- Closes the underside of a robot vacuum's front bumper and guides its 4 mm rearward stroke.
- Datum: floor under the disc's centre; x forward, z up, mm.
- Bumper: radius 160; lower edge at z 13.4, rising between x 75 and 105 to z 18.1. Its ends start at x 5 on the rim and slant 27° forward going inward. Six screw seats (2.2 mm screws, from below) at z 55, radius 153.4, ±16.5°, ±49.5° and ±83°.
- Chassis: nose radius 144.5. At its foot, ahead of x 106, a skid reaches out to radius 153.5, with its top at z 16. Two 5.4 mm posts at (126, ±28), free between z 26.4 and 29.2. End guides at ±78°, free between z 24 and 26.9 outside radius 137.
- Fixed obstacles: radius 16 at (90, ±95); a 13 x 22 pocket centred at x 146.5.
- The nose must pass a 15 mm sill.
- Knock: 2.5 kg at 0.27 m/s. 50,000 a year.

One piece has to close the bumper, guide it and stop it, so I mould it in ABS. A 1.8 mm ledge follows the bumper's lower edge. At the nose its underside is 16.3 mm high, 1.3 mm over the sill and 0.3 mm over the chassis' skid.

Two tongues, 2.6 mm thick, slide on the posts. Their slots are 10 x 5.9 mm: post, stroke and 0.6 mm of play. A tab at each end runs in its guide, so the long ends cannot sag.

Two ribs at ±7° meet the chassis' nose after 4 mm, before the slots run out at 4.5 mm. A hard knock from straight ahead therefore bypasses the tongues. Notches clear the fixed obstacles through the whole stroke.

Six hollow posts reach up to the seats and take the screw heads inside. Steel from one mould half fills the room under tongues and tabs, so they need no slides; the risers lean 3° for that.

The part in CadQuery (millimetres):

```python
"""Bumper strip."""

import math
import cadquery as cq

WALL = 2.2
THIN = 1.8
FINE_DRAFT = 0.5
SMALL_CLEAR = 2.5
SHUT_DRAFT = 3  # of edges along which the mould's halves shut on each other
BODY_R = 160
GAP_X, GAP, GAP_ANGLE = -2.5, 7.5, 27
NOSE_R = 144.5
NOSE_RIM_Z = 24
BUMPER_Z = 13.4
BUMPER_TRAVEL = 4
SILL_X, SILL_RISE = (75, 105), 4.7  # the lower edge rises between these, and passes over a 15 mm sill
STRIP_R, STRIP_SCREW_R, STRIP_SCREW_ANGLES, STRIP_SEAT_Z = NOSE_R + BUMPER_TRAVEL, 153.4, (16.5, 49.5, 83), 55
GUIDE, GUIDE_D, TONGUE_Z, TONGUE_T, TONGUE_W, RISER_X, RISER_T, BUFFER_ANGLE = (126, 28), 5.4, 26.4, 2.6, 11, 147.5, 2.8, 7
END_TAB_ANGLE = 78
END_TAB_R = 139
CLIFF_POD = (10, 19)
NOSE_CLIFF_X, CLIFF_POCKET_T = 146.5, 1.5  # the middle cliff sensor looks down ahead of the caster
BRUSH = (90, 95)
BRUSH_CASE_R = 16


def tan(degrees):
    return math.tan(math.radians(degrees))


def polar(r, degrees):
    return r * math.cos(math.radians(degrees)), r * math.sin(math.radians(degrees))


def both(*places):
    """Each place on the left, then its twin on the right."""
    return [(x, side * y) for x, y in places for side in (1, -1)]


def block(x0, x1, y0, y1, z0, z1, draft=0):
    """With draft it narrows on the way from z0 to z1."""
    base = cq.Workplane("XY", origin=((x0 + x1) / 2, (y0 + y1) / 2, z0))
    return base.rect(x1 - x0, y1 - y0).extrude(z1 - z0, taper=draft)


def pegs(places, root, tip, d):
    """Bosses, or the pins that form holes: d at the tip, wider at the root."""
    cone = cq.Solid.makeCone(d / 2 + (tip - root) * tan(FINE_DRAFT), d / 2, tip - root)
    return cq.Workplane("XY", origin=(0, 0, root)).pushPoints(places).eachpoint(lambda loc: cone.moved(loc), True)


def along_y(points, y0, y1):
    """An outline in (x, z), drawn from y0 to y1."""
    return cq.Workplane("XZ", origin=(0, y0, 0)).polyline(points).close().extrude(y0 - y1)


def tapered(x0, x1, y, half, z, z0, z1):
    """A bar along x from z0 to z1, whose sides lean in upward as shut-off edges do; at z it reaches half to each side of y."""
    points = [(y + s * (half + (z - h) * tan(SHUT_DRAFT)), h) for s, h in ((-1, z0), (1, z0), (1, z1), (-1, z1))]
    return cq.Workplane("YZ", origin=(x0, 0, 0)).polyline(points).close().extrude(x1 - x0)


def twins(solid):
    return solid.mirror("XZ", union=True)


def at_end(solid):
    return solid.rotate((0, 0, 0), (0, 0, 1), END_TAB_ANGLE)


def ahead_of_gap(x, z0, z1):
    """All that lies ahead of the slanted gap line that meets the rim at x."""
    at = lambda y: (x + (BODY_R - abs(y)) * tan(GAP_ANGLE), y)
    points = [at(180), at(125), at(-125), at(-180), (200, -180), (200, 180)]
    return cq.Workplane("XY", origin=(0, 0, z0)).polyline(points).close().extrude(z1 - z0)


def nose_pocket(x, more, z0, z1):
    length, width = (size / 2 + CLIFF_POCKET_T + more for size in CLIFF_POD)
    return block(x - length, x + length, -width, width, z0, z1).edges("|Z").fillet(3)


def under_edge(z):
    """All that lies under an edge which is level at z along the sides, and higher round the nose."""
    return along_y([(-50, -30), (-50, z), (SILL_X[0], z), (SILL_X[1], z + SILL_RISE), (200, z + SILL_RISE), (200, -30)], -200, 200)


STRIP_SCREWS = both(*[polar(STRIP_SCREW_R, a) for a in STRIP_SCREW_ANGLES])


def riser(x, y, z):
    """The post that carries a tongue or tab whose underside lies at z."""
    post = block(x, x + RISER_T, y - TONGUE_W, y + TONGUE_W, BUMPER_Z, z + TONGUE_T, FINE_DRAFT)
    return post.intersect(tapered(x - 1, x + RISER_T + 1, y, TONGUE_W / 2, z, 5, z + TONGUE_T))


def tongue_shadow(tip, x, z, y):
    """The room under a tongue or tab, which the mould's steel fills."""
    room = along_y([(tip - 3, 5), (x + 0.6, 5), (x + 0.2, z), (tip - 1, z)], y - TONGUE_W, y + TONGUE_W)
    return room.intersect(tapered(tip - 3, x + 1, y, TONGUE_W / 2, z, 5, z))


def make_bumper_strip():
    z0, (x, y), w = BUMPER_Z - THIN, GUIDE, TONGUE_W / 2
    base = cq.Workplane("XY", origin=(0, 0, z0))
    brushes = base.pushPoints(both((BRUSH[0] + BUMPER_TRAVEL, BRUSH[1]))).circle(BRUSH_CASE_R + 0.5).extrude(NOSE_RIM_Z - z0)
    strip = (
        base.circle(BODY_R - 0.05).circle(STRIP_R).extrude(NOSE_RIM_Z - z0)
        .intersect(ahead_of_gap(GAP_X + GAP, z0, NOSE_RIM_Z))
        .cut(nose_pocket(NOSE_CLIFF_X + BUMPER_TRAVEL - 1, 1.2, z0, NOSE_RIM_Z))
        .cut(brushes)
        .intersect(under_edge(BUMPER_Z))
    )

    # buffers: a knock goes straight into the chassis' nose
    buffer = block(STRIP_R, BODY_R - WALL - 0.3, -1, 1, BUMPER_Z, NOSE_RIM_Z - 1, FINE_DRAFT)
    for k in (-1, 1):
        strip = strip.union(buffer.rotate((0, 0, 0), (0, 0, 1), k * BUFFER_ANGLE))
    strip = strip.union(pegs(STRIP_SCREWS, BUMPER_Z, STRIP_SEAT_Z, 6.8))

    # two slotted tongues at the nose, and a tab at each end
    half = w - 0.2
    tongue = (
        cq.Workplane("XY", origin=(0, 0, TONGUE_Z))
        .moveTo(RISER_X + 1, y - half)
        .lineTo(x, y - half)
        .threePointArc((x - half, y), (x, y + half))
        .lineTo(RISER_X + 1, y + half)
        .close()
        .extrude(TONGUE_T)
    )
    tab = block(END_TAB_R, STRIP_R + 1.2, -half, half, NOSE_RIM_Z, NOSE_RIM_Z + TONGUE_T)
    strip = (
        strip.union(twins(riser(RISER_X, y, TONGUE_Z).union(tongue)))
        .union(twins(at_end(riser(STRIP_R + 0.2, 0, NOSE_RIM_Z).union(tab))))
    )

    slot = (
        cq.Workplane("XY", origin=(x + BUMPER_TRAVEL / 2 + 0.2, y, TONGUE_Z))
        .slot2D(BUMPER_TRAVEL + GUIDE_D + 0.6, GUIDE_D + 0.5)
        .extrude(TONGUE_T)
    )
    screw_holes = (
        cq.Workplane("XY", origin=(0, 0, STRIP_SEAT_Z - THIN))
        .pushPoints(STRIP_SCREWS)
        .circle(SMALL_CLEAR / 2)
        .extrude(THIN)
    )
    return (
        strip.cut(under_edge(z0))
        .cut(twins(tongue_shadow(x - w, RISER_X, TONGUE_Z, y)))
        .cut(twins(at_end(tongue_shadow(END_TAB_R, STRIP_R + 0.2, NOSE_RIM_Z, 0))))
        .cut(twins(slot))
        .cut(pegs(STRIP_SCREWS, z0, STRIP_SEAT_Z - THIN, 4.5))
        .cut(screw_holes)
    )


result = make_bumper_strip()
```
